- Keeps two neighbouring heating coils apart and in place inside a furnace wall; 560 a year.
- Datum: the furnace chamber's axis, and a radial line midway between the two coils.
- Coils: upright, 15.3 mm outside, their centres 69.6 mm out along that line and 13.9 mm to either side. At red heat the wire softens and would sag toward the chamber.
- Pocket: one recess, 84 mm high, holds both coils. Its flat back lies 77.3 mm from the axis. Its lips at the chamber's surface, 60 mm from the axis, stand about 15.6 mm to either side of the line.
- A 1.2 mm wire links the coils at one end, 3 mm from the end and just in front of the pocket's back. A tail may leave there at the other end.
- The part is pushed in endwise after the coils.
- The coils must still radiate into the chamber. Wire temperature: up to 1,250 °C.

Once the coils are in, the pocket is open across its whole front and soft wire could sag out. The rib closes the middle. It is 15 mm wide, so about 8 mm stays open in front of each coil: enough to radiate, but too narrow for a 15.3 mm coil to pass.

Ceramic fibre board, like the wall's own insulation, doesn't short the coils. To stand the heat it must be of a 1,400 °C grade or higher: the common 1,260 °C grade would shrink in steady use beside wire at 1,250 °C. It is milled as a strip 84 mm high and 17.3 mm deep, from the chamber's surface to the pocket's back.

Each side has a shallow flute of 8 mm radius that follows its coil with about 0.4 mm to spare for cement. Between the flutes 11.6 mm of board remains, so the strip can be handled and pushed in without breaking.

At the back, both ends are cut away 4 mm deep and 6 mm high. One rebate clears the link, the other a tail. As the two ends are alike, the rib can't be fitted the wrong way up.

The model, in build123d:

```python
"""Muffle rib."""

from functools import cache
from math import cos, radians, sin
from build123d import *

UP = (0, 0, 1)
RIGHT = (1, 0, 0)
BACK = (0, 1, 0)
SIDES = (-1, 1)
CUT = Mode.SUBTRACT
CHAMBER_D = 120
CHAMBER_H = 200
DIVIDER_T = 16
ZONE_CAP_T = 8
MUFFLE_H = (CHAMBER_H - DIVIDER_T) / 2 - ZONE_CAP_T
COILS = 8
COIL_ANGLES = [180 * (k + 0.5) / COILS for k in range(COILS)]
COIL_R = 71
COIL_END = 3
CHANNEL_D = 16
CHANNEL_R = COIL_R - 0.3
POCKET_R, POCKET_HALF = CHANNEL_R * cos(radians(COIL_ANGLES[0])), CHANNEL_R * sin(radians(COIL_ANGLES[0]))
RIB_W, RIB_BACK = 15, POCKET_R + CHANNEL_D / 2
LINK_GROOVE = 4


def at(point, z=UP, x=None):
    """A place whose own z axis, and x axis if given, point the given ways."""
    return Plane(origin=point, x_dir=x, z_dir=z).location


def across(size, middle=0):
    return middle - size / 2, middle + size / 2


def outline(points, plane=Plane.XY):
    """A closed sketch; a third number rounds that corner."""
    with BuildSketch(plane) as sketch:
        with BuildLine():
            Polyline(*[p[:2] for p in points], close=True)
        make_face()
        for u, v, radius in [p for p in points if len(p) == 3]:
            fillet(sketch.vertices().sort_by_distance((u, v, 0))[0], radius)
    return sketch.sketch


def prism(points, axis, span, mode=Mode.ADD):
    """Extrudes an outline along x (drawn in y, z), y (in x, z) or z (in x, y)."""
    low, high = sorted(span)
    plane, way = {"x": (Plane.YZ.offset(low), RIGHT), "y": (Plane.XZ.offset(-low), BACK), "z": (Plane.XY.offset(low), UP)}[axis]
    extrude(outline(points, plane), high - low, dir=way, mode=mode)


def block(xs, ys, zs, mode=Mode.ADD, r=0, axis="z"):
    """A box between limits, with the edges along one axis rounded."""
    us, vs, span = {"x": (ys, zs, xs), "y": (xs, zs, ys), "z": (xs, ys, zs)}[axis]
    corners = [(us[0], vs[0]), (us[1], vs[0]), (us[1], vs[1]), (us[0], vs[1])]
    prism([(*c, r) for c in corners] if r else corners, axis, span, mode)


def rods(d, length, starts=((0, 0, 0),), way=UP, mode=Mode.ADD):
    with Locations(*[at(p, way) for p in starts]):
        Cylinder(d / 2, length, align=(Align.CENTER, Align.CENTER, Align.MIN), mode=mode)


def holes(d, depth, mouths=((0, 0, 0),), way=UP):
    rods(d, depth, mouths, way, CUT)


@cache
def make_muffle_rib():
    """Drawn on the x axis. Its flutes take two coils, and the rebates at its ends clear their link and a tail."""
    with BuildPart() as piece:
        block((CHAMBER_D / 2, RIB_BACK), across(RIB_W), (0, MUFFLE_H))
        holes(CHANNEL_D, MUFFLE_H, [(POCKET_R, s * POCKET_HALF, 0) for s in SIDES])
        for z in (0, MUFFLE_H):
            block((RIB_BACK - LINK_GROOVE, RIB_BACK), across(RIB_W), across(4 * COIL_END, z), CUT)
    return piece.part


result = make_muffle_rib()
```
